Design the inner heating element for a rotating wafer plate at 1,050 °C. It has to give 27 kW from a supply of up to 100 V and 450 A, and will itself run near 1,350 °C in hydrogen.

Heights are from the tops of its 12 ceramic posts, which are 16 mm across and stand at radii 87, 146 and 209 from the axis, at ±45 and ±135°. Current comes up through two electrodes at (218, ±50), with heads 25 across and M8 screws from above.

The plate's underside is 20 up, and foil, washer and screw head need 7.5 on top of the element. A separate ring heater starts at radius 243. The spindle in the middle reaches out to radius 55 and draws some heat away. The part carries only its own weight and must be free to grow. Allow for 60 a year.

27 kW at 90 V means 300 A and 0.3 ohm. Graphite stands the heat, and at about 11 µΩm it reaches that in tracks thick enough to handle. I mill it from plate and coat it with SiC, with the contacts masked.

One path winds through six tracks, 21 to 26 wide, between radii 63 and 237. Radial slots on opposite sides split it into halves that meet only in the inner track, so both ends come out side by side at the electrodes. With 8 mm of thickness the tracks come to about 0.3 ohm, to be tested. At 4 mm it would be 0.6, and 27 kW would need 127 V.

Slots are 6 wide. Where the path turns, 23 to 25 mm is left, about a track's width, so the turns don't choke the current. The inner track is the narrowest and gives the most heat per area, beside the spindle.

Three slots run over the posts, so each post carries two tracks. The screw heads stay 4.5 below the plate.

The part in build123d (millimetres):

```python
"""Heater."""

from itertools import accumulate
from math import cos, radians, sin
from build123d import *

PLATE_R = 280
HOT_HOLE = 8.4
HEATER_EYE = 63
TRACK_WIDTHS = (21, 23, 24, 25, 26, 25)
SLOT_W = 6
BRIDGE = 30
HEATER_T = 8
ZONES_X = (218, -252)
TERMINAL_Y = 50
EAR_X = 25
EAR_Y = 140
HOSE_X = 28
*TRACKS_IN, EDGE_IN = accumulate((w + SLOT_W for w in TRACK_WIDTHS), initial=HEATER_EYE)


def polar(r, angle):
    return r * cos(radians(angle)), r * sin(radians(angle))


def circle(r, n, start=0):
    return [polar(r, start + 360 * k / n) for k in range(n)]


POLES, HOSES, EARS = [(0, TERMINAL_Y), (0, -TERMINAL_Y)], circle(HOSE_X, 2), [(x, y) for x in (EAR_X, -EAR_X) for y in (EAR_Y, -EAR_Y)]
TERMINALS_AT, HOSES_AT, EARS_AT = ([(zone + x, y) for zone in ZONES_X for x, y in places] for places in (POLES, HOSES, EARS))


def heater_slots():
    """Radius, middle angle and span of the slots between the tracks; each leaves a bridge at both ends."""
    radii = [r - SLOT_W / 2 for r in TRACKS_IN[1:]]
    return [(r, 180 * (k % 2), 360 - 2 * round(BRIDGE / radians(r))) for k, r in enumerate(radii)]


with BuildPart() as heater:
    with BuildSketch():
        Circle(EDGE_IN - SLOT_W)
        Circle(HEATER_EYE, mode=Mode.SUBTRACT)
        for r, middle, span in heater_slots():
            with BuildLine(mode=Mode.PRIVATE):
                arc = CenterArc((0, 0), r, middle - span / 2, span)
            SlotArc(arc, SLOT_W, mode=Mode.SUBTRACT)
        with Locations((-PLATE_R, 0), (heater_slots()[0][0], 0)):  # the halves meet only in the inner track
            Rectangle(PLATE_R, SLOT_W, align=(Align.MIN, Align.CENTER), mode=Mode.SUBTRACT)
        with Locations(*TERMINALS_AT[:2]):
            Circle(HOT_HOLE / 2, mode=Mode.SUBTRACT)
    extrude(amount=HEATER_T)

result = heater.part
```
